Design the frame that surrounds the differential of a brick-built toy car and carries its rear half shafts. The datum is the middle of the axle.

- Inside it turn the differential, 23.8 mm wide, and a bevel pinion that reaches 19.9 mm ahead. The crown wheel sweeps a 14.3 mm radius and may stand out above and below.
- Half shafts: 4.75 mm cross axles, each with a 5.7 mm collar from 19.3 to 20.7 mm off centre.
- Drive shaft: 4.75 mm, from straight ahead.
- Side beams, inner faces 20.1 mm off centre, are pinned on 16 mm ahead of and behind the axle. The pins suit 4.9 mm holes; their 5.3 mm lips catch 6.2 mm behind the outer counterbore's floor.
- A housing stands 28.1 mm ahead.
- Other builds pin to it from above and at the ends, on the 8 mm grid.
- Each half shaft presses with up to 21 N.
- Yearly need: 50,000.

One closed ring keeps the shafts and the bevel mesh in line better than beams pinned together by a child. I mould it in ABS, which holds the hole sizes that pins need.

The window is 40.5 × 24.2 mm. That leaves 0.2 mm beside the differential and 0.35 mm ahead of the pinion's hub, so the frame also keeps the gears in place. The outside is 55.5 × 39.8 mm and 7.8 mm thick, 0.35 mm short of the housing.

Each side has three holes 16 mm apart. The middle one carries the half shaft, and its 0.8 mm counterbore takes the collar. The outer two take the pins; grooves on their inner side give the lips room and run along the mould's pull, so they need no inside slide. Three holes in each end take the drive shaft and the pins of other builds, and eight upright holes lie between the side holes and at the corners. Slides form all the sideways holes.

Plain end holes wouldn't latch a pin: they run on for 6.85 mm behind the counterbore's floor, 0.65 mm too far for the lips, which would stay squeezed in the hole. So all of them but the drive shaft's have a groove on their inner side, 6.1 mm wide and 0.65 mm deep plus draft, over the frame's full height. The drive shaft's hole stays plain, which leaves the pinion's hub a whole face to run on. The end with two grooves therefore belongs ahead; if a child turns the frame about, the shaft still has about 6.2 mm of bearing.

CAD program (FreeCAD, mm):

```python
"""Frame. The 7 by 5 frame round the differential"""

import math
import FreeCAD as App
import Part
from FreeCAD import Vector

PITCH = 8
BEAM_W, BEAM_T = 7.5, 7.8
BEAM_R, FACE = BEAM_W / 2, BEAM_T / 2
DRAFT = 0.7
HOLE_D, CBORE_D, CBORE_DEPTH = 4.9, 6.1, 0.8
GRIP = 2.6

X, Y, Z = Vector(1, 0, 0), Vector(0, 1, 0), Vector(0, 0, 1)


def pin_hole():
    """A pin hole along z with a counterbore at each end for lip and collar."""
    r, floor = HOLE_D / 2, FACE - CBORE_DEPTH
    half = [(r, GRIP), (r + 0.05, floor), (CBORE_D / 2 - 0.05, floor), (CBORE_D / 2, PITCH / 2), (0, PITCH / 2)]
    points = [Vector(x, 0, -z) for x, z in reversed(half)] + [Vector(x, 0, z) for x, z in half]
    profile = Part.Face(Part.makePolygon(points + points[:1]))
    return profile.revolve(Vector(0, 0, 0), Z, 360)


def half_pin_hole():
    """Only the upper half of a pin hole."""
    return pin_hole().common(Part.makeBox(PITCH, PITCH, PITCH, Vector(-PITCH / 2, -PITCH / 2, 0)))


def groove(x, y, length, width):
    """A drafted groove along z, centred on x, y, that widens downward."""
    top, depth = FACE + 0.1, PITCH + 1
    wires = []
    for z, grow in ((top, 0), (top - depth, depth * math.tan(math.radians(DRAFT)))):
        a, b = length / 2 + grow, width / 2 + grow
        corners = [(-a, -b), (a, -b), (a, b), (-a, b), (-a, -b)]
        wires.append(Part.makePolygon([Vector(x + u, y + v, z) for u, v in corners]))
    return Part.makeLoft(wires, True, True)


def side_hole(at, lip_groove=True):
    """A pin hole square to the pull, its counterbore toward local +z; the far counterbore is a groove that runs along the pull."""
    bore = Part.makeCylinder(HOLE_D / 2, PITCH / 2, Vector(0, 0, -PITCH / 2))
    hole = half_pin_hole().fuse(bore).removeSplitter()
    cutters = [hole.transformed(at.toMatrix())]
    if lip_groove:
        centre = at.multVec(Vector(0, 0, -FACE))
        cutters.append(groove(centre.x, centre.y, CBORE_D, 2 * CBORE_DEPTH))
    return cutters


def rounded_rectangle(length, width, r, z):
    a, b = length / 2 - r, width / 2 - r
    centres = [(a, b), (-a, b), (-a, -b), (a, -b)]
    arcs = [Part.makeCircle(r, Vector(x, y, z), Z, 90 * i, 90 * (i + 1)) for i, (x, y) in enumerate(centres)]
    edges = []
    for i, arc in enumerate(arcs):
        following = arcs[(i + 1) % 4]
        start = arc.valueAt(arc.LastParameter)
        end = following.valueAt(following.FirstParameter)
        edges += [arc, Part.makeLine(start, end)]
    return Part.Wire(edges)


def drafted_block(length, width, r, inset):
    """A rounded block, drawn in by inset at its top and bottom."""
    sections = [(-FACE, inset), (0, 0), (FACE, inset)]
    wires = [rounded_rectangle(length - 2 * d, width - 2 * d, r - d, z) for z, d in sections]
    return Part.makeLoft(wires, True, True)


FRAME_SIDE_HOLES = [(App.Placement(Vector(PITCH * i, 2 * PITCH * s, 0), App.Rotation(X, -90 * s)), i != 0) for s in (1, -1) for i in (-2, 0, 2)]
# The outer holes alone have a groove on the sides
FRAME_END_HOLES = [(App.Placement(Vector(3 * PITCH * s, PITCH * j, 0), App.Rotation(Y, 90 * s)), False) for s in (1, -1) for j in (-1, 0, 1)]

inset = FACE * math.tan(math.radians(DRAFT))
frame = drafted_block(6 * PITCH + BEAM_W, 4 * PITCH + BEAM_T, BEAM_R, inset)
frame = frame.cut(drafted_block(6 * PITCH - BEAM_W, 4 * PITCH - BEAM_T, 0.5, -inset))

cutters = [pin_hole().translated(Vector(PITCH * i, 2 * PITCH * s, 0)) for i in (-3, -1, 1, 3) for s in (1, -1)]
for at, lip_groove in FRAME_SIDE_HOLES + FRAME_END_HOLES:
    cutters += side_hole(at, lip_groove)
# Lip grooves behind the end holes; the drive shaft's, in the middle of the front end at -x, stays plain
cutters += [groove(s * (3 * PITCH - FACE), PITCH * j, 2 * CBORE_DEPTH, CBORE_D) for s in (1, -1) for j in (-1, 0, 1) if (s, j) != (-1, 0)]

for cutter in cutters:
    frame = frame.cut(cutter)

result = frame.removeSplitter()
Part.show(result)
```
